- Two stops set where the swinging microscope of a tabletop mask aligner comes to rest, hanging upright within 0.1°.
- Datum: its horizontal pivot axis. The stops' centres lie 198 mm below this, 75 mm to either side of the middle.
- Behind: an upright aluminium plate, painted, 12 mm thick, its front face 61 mm behind the axis. It may be machined, but another plate lies against its back.
- In front: the arm's flat back, painted aluminium, 8 mm in front of the axis at rest. It reaches 10 mm outward and 12 mm down from each stop's centre.
- Holding load: air cylinder 206 N × 48/198 = 50 N, plus about 30 N from the weight. The arm arrives at 0.1 m/s; allow 1 kN on one stop.
- Stay within 16 mm of each centre line.
- Clean room, 20 to 25 °C; no flaking coats.
- 60 a year.

The gap to fill is 61 + 8 = 69 mm, so each stop is a plain post of that length, turned from bar. An error of 0.1° at 198 mm is 0.35 mm. A turned length holds that easily, so there is no adjusting screw to drift or be knocked.

An M8 thread holds the post in the plate. The threaded end is 11 mm long, so it ends 1 mm short of the plate's back and can't push against the plate behind. An undercut beside the shoulder lets the post seat squarely.

The body is 13 mm thick. That leaves a shoulder 2.5 mm wide round the thread, and the whole end lands on the arm. At 1 kN the shoulder presses on the aluminium with 1000 / 82 mm² = 12 MPa, which is little.

Two flats, 11 mm apart, take a spanner to tighten the post. Stainless 303 turns well and stays bare, so the post has no coat to chip where the arm strikes. But the arm and the plate are painted, and as drawn the post strikes one coat and is tightened against the other: either can chip, which the clean room forbids. Before the posts are fitted, both faces must be masked or stripped to bare metal, 16 mm round, on each stop's centre line. The edges of the striking end are chamfered by 1 mm.

The part in build123d (millimetres):

```python
"""Swing stop. Its origin is on the plate's front face, on the stop's centre line; z points forward, to the arm.

HOUSE_Y and SWING_Y are measured backward from a line 72 mm in front of the pivot axis.
"""

from build123d import *

HOUSE_Y = 145
PLATE_T = 12
SWING_Y = 50
SWING_T = 14
X, Y, Z = Vector(1, 0, 0), Vector(0, 1, 0), Vector(0, 0, 1)
SIDES = (-1, 1)
ADD = Mode.ADD
CUT = Mode.SUBTRACT
SKETCH_PLANES = {"X": (Plane.YZ, X), "Y": (Plane.XZ, Y), "Z": (Plane.XY, Z)}
HERE = Location()


def span(size):
    """From and to: a single number is a width about zero."""
    return tuple(sorted(size)) if isinstance(size, (tuple, list, range)) else (-size / 2, size / 2)


def point(place, *xyz):
    return (place * Pos(*xyz)).position


def heading(place, way):
    return point(place, way) - place.position


def pull(sketch, axis, length, mode, at):
    plane, way = SKETCH_PLANES[axis]
    start, end = span(length)
    extrude(at * Pos(way * start) * (plane * sketch), amount=end - start, dir=heading(at, way), mode=mode)


def pads(axis, size, spots, length, mode=ADD, r=0, at=HERE):
    """A pattern of rectangles."""
    with BuildSketch(mode=Mode.PRIVATE) as profile, Locations(*spots):
        RectangleRounded(*size, r) if r else Rectangle(*size)
    pull(profile.sketch, axis, length, mode, at)


def revolved(outline, mode=ADD, at=HERE):
    """A half section of corners (r, z), turned about z."""
    corners = [c for c, before in zip(outline, [outline[-1], *outline]) if c != before]
    with BuildSketch(mode=Mode.PRIVATE) as profile:
        with BuildLine():
            Polyline(*corners, close=True)
        make_face()
    revolve(at * (Plane.XZ * profile.sketch), Axis(at.position, heading(at, Z)), mode=mode)


def turned(start, *steps, edge=0.3, mode=ADD, at=HERE):
    """A stepped round along z: from start, each step (diameter, to). The ends are chamfered by edge, or by a pair of sizes."""
    outline, z = [], start
    for d, to in steps:
        outline += [(d / 2, z), (d / 2, to)]
        z = to
    (first, _), (last, _) = outline[0], outline[-1]
    low, high = edge if isinstance(edge, tuple) else (edge, edge)
    revolved([(0, start), (first - low, start), (first, start + low), *outline[1:-1], (last, z - high), (last - high, z), (0, z)], mode, at)


def groove(radii, z, width):
    revolved([(radii[k], z + side * width / 2) for k, side in ((0, -1), (1, -1), (1, 1), (0, 1))], CUT)


def relief(d, shoulder, way, pitch=None):
    """The undercut of an outside thread that runs that way from a shoulder."""
    pitch = pitch or PITCH[d]
    width = max(2 * pitch, 1.5)
    groove((d / 2 - 0.7 * pitch, d / 2), shoulder + way * width / 2, width)


PITCH = {2: 0.4, 2.5: 0.45, 3: 0.5, 4: 0.7, 5: 0.8, 6: 1, 8: 1.25, 10: 1.5}
SWING_BACK = SWING_Y + SWING_T
PLATE_FRONT = HOUSE_Y - PLATE_T

with BuildPart() as part:
    turned(-11, (8, 0), (13, PLATE_FRONT - SWING_BACK), edge=1)
    relief(8, 0, -1)
    pads("Z", (4, 14), [(side * 7.5, 0) for side in SIDES], (6, 16), CUT)

result = part.part
```
